Each front corner of a driverless truck holds a safety laser scanner, hung upside down below a steel deck. Design its hanger.

Datum: the deck's underside and the scanner's vertical axis.
- Scanner: 0.67 kg, its flat back 50 mm behind the axis. Two M5 threads in the back, 28 mm either side of centre and 192 mm below the deck.
- Deck: 15 mm thick. Two M6 x 25 countersunk screws come down through it, 25 mm either side of centre and 25 mm behind the axis. Nobody can reach a loose nut from below.
- The scanner's window begins 218 mm below the deck. Nothing may hang lower than that.
- The plug and lead leave the scanner upward, on its axis.
- Shocks from door sills: allow 5 g.
- Indoor air; 600 a year.

One right-angle sheet joins a vertical back to a horizontal deck, so the part is laser-cut and folded once, from 4 mm S235 with zinc plating.

The vertical leg is 84 mm wide and lies flat on the scanner's back. It ends 212 mm below the deck, 6 mm short of the window. At 5 g the scanner pulls with 33 N on a 192 mm lever, and the leg's own 0.56 kg with 27 N on 106 mm. Together that is 9.2 N m, or 41 MPa at the fold, where S235 yields at 235 MPa.

The top flange reaches forward to 12 mm behind the axis, so the lead rises past it. It has two 8.7 mm holes for pressed-in M6 nuts. These stay captive, and the deck screws go in from above with no hand below. The scanner is screwed to the bracket on the bench through two 5.5 mm holes, and both go up together.

The model, in FreeCAD:

```python
"""Scanner bracket.

The scanner's axis is x = y = 0, and y runs backward from it. z runs up from the floor; the deck's underside lies at z = 320.
"""

import FreeCAD as App
import Part
from FreeCAD import Vector
import math

CLEAR = {3: 3.4, 4: 4.5, 5: 5.5, 6: 6.6, 8: 9, 10: 11, 12: 13.5}
CLINCH_HOLE_D = 8.7
SEAM_Z = 335
DECK_T = 15
DECK_LOW = SEAM_Z - DECK_T
FRAME_T = 4
FRAME_R = 5
SCANNER_BACK = 50
SCANNER_BRACKET_W = 84
SCANNER_BRACKET_LOW = 108
SCANNER_BRACKET_NOSE = 12
SCANNER_HOLES, SCANNER_DECK_HOLES = [(-28, 128), (28, 128)], [(-25, 25), (25, 25)]


def side(y, z):
    """Point on the bracket's -x side."""
    return Vector(-SCANNER_BRACKET_W / 2, y, z)


def drill(shape, d, depth, points, way):
    """Holes from the points into the work, along way."""
    return shape.cut([Part.makeCylinder(d / 2, depth, point, way) for point in points])


back = SCANNER_BACK + FRAME_T
bend_y = SCANNER_BACK - FRAME_R
bend_z = DECK_LOW - FRAME_T - FRAME_R
outer = (FRAME_R + FRAME_T) * math.sqrt(0.5)
inner = FRAME_R * math.sqrt(0.5)

# Section of the bent sheet
a = side(back, SCANNER_BRACKET_LOW)
b = side(back, bend_z)
c = side(bend_y, DECK_LOW)
d = side(SCANNER_BRACKET_NOSE, DECK_LOW)
e = side(SCANNER_BRACKET_NOSE, DECK_LOW - FRAME_T)
f = side(bend_y, DECK_LOW - FRAME_T)
g = side(SCANNER_BACK, bend_z)
h = side(SCANNER_BACK, SCANNER_BRACKET_LOW)
section = Part.Wire([
    Part.LineSegment(a, b).toShape(),
    Part.Arc(b, side(bend_y + outer, bend_z + outer), c).toShape(),
    Part.LineSegment(c, d).toShape(),
    Part.LineSegment(d, e).toShape(),
    Part.LineSegment(e, f).toShape(),
    Part.Arc(f, side(bend_y + inner, bend_z + inner), g).toShape(),
    Part.LineSegment(g, h).toShape(),
    Part.LineSegment(h, a).toShape(),
])

bracket = Part.Face(section).extrude(Vector(SCANNER_BRACKET_W, 0, 0))
bracket = drill(bracket, CLEAR[5], FRAME_T, [Vector(x, SCANNER_BACK, z) for x, z in SCANNER_HOLES], Vector(0, 1, 0))
bracket = drill(bracket, CLINCH_HOLE_D, FRAME_T, [Vector(x, y, DECK_LOW) for x, y in SCANNER_DECK_HOLES], Vector(0, 0, -1))

result = bracket
Part.show(result)
```
